- The gears that turn a vacuum robot's two floor rollers need a lid on their case.
- Datum: floor plane, middle of the robot's axle; x along the rollers, y to the rear.
- The case's rim lies at x = 99.2. It surrounds the roller gears at (y −25, z 14) and (4, 14), the idler at (−3.6, 33.6), the double gear at (−20.6, 26.2) and the motor pinion at (−21.2, 45.2). Screws, 2.2 mm: (−39.5, 32) and (14, 33). The rim's outside is a belt line round circles at these places: radius 10.6 at the roller gears, 16.2 at the idler, 13.2 at the motor pinion and 3.4 at the screws. Its wall is 1.6 mm thick.
- Idler and double gear turn on 2 mm steel pins that end at x = 101.45.
- Roller gears and idler end at x = 95 and must not wander outward. The double gear ends at 98.9.
- A jammed roller takes up to 0.25 N m, which puts at most 24 N on a pin's end.
- The wheel housing begins at x = 103.5.
- Fine dust all round. Yearly need: 300,000.

Only 4.3 mm lies between the case's rim and the wheel housing, so the lid is a flat plate, 1.6 mm thick. Glass-filled nylon keeps it stiff at that thickness, and it is injection moulded.

The plate is too thin to hold the pins. Two 5 mm bosses on its outside add 1.7 mm and reach x = 102.5, which still clears the housing. The seats are then 2.3 mm deep. Past the lead-in and less the pin's own chamfer, 24 N bears on 2 × 1.65 mm, about 7 MPa.

Four short posts reach in to x = 95.25. They stop the roller gears and the idler after 0.25 mm of play. The double gear fills its room and needs none.

Two runs of spigot, 1.2 mm long, fit just inside the case's wall. They set the pins' position, which the loose screw holes can't. Their flanks slope by 8° to ease the lid in.

The model, in CadQuery:

```python
"""Head gear lid."""

import math
import cadquery as cq

DRAFT = 0.6
CLEAR = {2.9: 3.4, 2.2: 2.6, 2.5: 2.9}
SMALL = 2.2
PIN_SEAT = 2.06
ROLLER_Y = (-25, 4)
ROLLER_Z = 14
HEAD_STAGES, IDLER_TEETH = [(0.5, 12, 64), (0.7, 15, 22)], 38  # 7.8 to 1
HEAD_GEAR_X, HEAD_LID_X, HEAD_SCREWS = 91, 99.2, [(-39.5, 32), (14, 33)]
CLUSTER_BEARING, MOTOR_BEARING = 70, 92  # degrees from the front roller, and from the cluster
FAR = 500


def polar(radius, angle, about=(0, 0)):
    return about[0] + radius * math.cos(math.radians(angle)), about[1] + radius * math.sin(math.radians(angle))


def rect(x0, y0, x1, y1, inset=0.0):
    x0, y0, x1, y1 = x0 + inset, y0 + inset, x1 - inset, y1 - inset
    return cq.Wire.makePolygon([cq.Vector(x0, y0), cq.Vector(x1, y0), cq.Vector(x1, y1), cq.Vector(x0, y1)], close=True)


def hull(*circles):
    """A belt line round circles (x, y, r), given anticlockwise."""
    pairs = list(zip(circles, circles[1:] + circles[:1]))
    turn = [math.degrees(math.atan2(b[1] - a[1], b[0] - a[0]) - math.acos((a[2] - b[2]) / math.dist(a[:2], b[:2])))
            for a, b in pairs]
    belt = cq.Workplane("XY").moveTo(*polar(circles[0][2], turn[-1], circles[0]))
    for k, (a, b) in enumerate(pairs):
        middle = turn[k - 1] + (turn[k] - turn[k - 1]) % 360 / 2
        belt = belt.threePointArc(polar(a[2], middle, a), polar(a[2], turn[k], a)).lineTo(*polar(b[2], turn[k], b))
    return belt.close().val()


def side(x):
    """A workplane in (y, z), at x."""
    return cq.Workplane("YZ", origin=(x, 0, 0))


def tapered(root, tip, start, end):
    """A solid with straight walls from the root outline at start to the tip outline at end."""
    wires = [root.moved(cq.Location(side(start).plane)), tip.moved(cq.Location(side(end).plane))]
    return cq.Workplane(obj=cq.Solid.makeLoft(wires, True))


def spacing(stage):
    """The centre distance of a pair of gears."""
    return stage[0] * (stage[1] + stage[2]) / 2


def bearing(a, b):
    return math.degrees(math.atan2(b[1] - a[1], b[0] - a[0]))


ROLLERS = [(y, ROLLER_Z) for y in ROLLER_Y]
HEAD_CLUSTER = polar(spacing(HEAD_STAGES[1]), CLUSTER_BEARING, ROLLERS[0])
HEAD_MOTOR = polar(spacing(HEAD_STAGES[0]), MOTOR_BEARING, HEAD_CLUSTER)
_near, _far, _span = (HEAD_STAGES[1][0] * (HEAD_STAGES[1][1] + IDLER_TEETH) / 2, HEAD_STAGES[1][0] * (HEAD_STAGES[1][2] + IDLER_TEETH) / 2,
                      math.dist(HEAD_CLUSTER, ROLLERS[1]))
HEAD_IDLER = polar(_near, bearing(HEAD_CLUSTER, ROLLERS[1]) + math.degrees(math.acos((_near**2 + _span**2 - _far**2) / (2 * _near * _span))), HEAD_CLUSTER)
HEAD_FACE = 4


def head_gear_plan(inset=0.0):
    module, _, count = HEAD_STAGES[1]
    roller, idler = (module * (n + 2) / 2 + 2.2 - inset for n in (count, IDLER_TEETH))
    return hull((*ROLLERS[0], roller), (*ROLLERS[1], roller), (*HEAD_SCREWS[1], 3.4 - inset), (*HEAD_IDLER, idler), (*HEAD_MOTOR, 13.2 - inset), (*HEAD_SCREWS[0], 3.4 - inset))


HEAD_PINS = [HEAD_CLUSTER, HEAD_IDLER]

lid = side(HEAD_LID_X).placeSketch(cq.Sketch().face(head_gear_plan())).extrude(1.6)
lid = lid.union(side(HEAD_LID_X + 1.6).pushPoints(HEAD_PINS).circle(5 / 2).extrude(1.7))

# spigots
spigot_end = HEAD_LID_X - 1.2
lean = 1.2 * math.tan(math.radians(8))
rim = tapered(head_gear_plan(1.65), head_gear_plan(1.65 + lean), HEAD_LID_X, spigot_end).cut(
    tapered(head_gear_plan(2.75), head_gear_plan(2.75 - lean), HEAD_LID_X, spigot_end)
)
for corners in ((ROLLER_Y[1] - 4, 0, FAR, ROLLER_Z + 10), (-FAR, HEAD_MOTOR[1] + 2, HEAD_MOTOR[0] + 8, FAR)):
    lid = lid.union(rim.intersect(tapered(rect(*corners), rect(*corners, lean), HEAD_LID_X, spigot_end)))

# posts that have their size at the top, and thicken toward the root
thrust = [(ROLLER_Y[0] - 1, ROLLER_Z - 6), (ROLLER_Y[1] - 3, ROLLER_Z + 4), *[polar(4.6, a, HEAD_IDLER) for a in (85, -35)]]
post_top = HEAD_GEAR_X + HEAD_FACE + 0.25
lid = lid.union(side(post_top).pushPoints(thrust).circle(3.4 / 2).extrude(HEAD_LID_X - post_top, taper=-DRAFT))

# Blind holes for the gears' pins, with a lead-in.
r, floor = PIN_SEAT / 2, HEAD_LID_X + 2.3
pin_seat = (
    cq.Workplane("XY")
    .polyline([(HEAD_LID_X, 0), (HEAD_LID_X, r + 0.4), (HEAD_LID_X + 0.4, r), (floor, r), (floor, 0)])
    .close()
    .revolve(360, (0, 0), (1, 0))
)
for y, z in HEAD_PINS:
    lid = lid.cut(pin_seat.translate((0, y, z)))

lid = lid.cut(side(HEAD_LID_X).pushPoints(HEAD_SCREWS).circle(CLEAR[SMALL] / 2).extrude(1.6))

result = lid
```
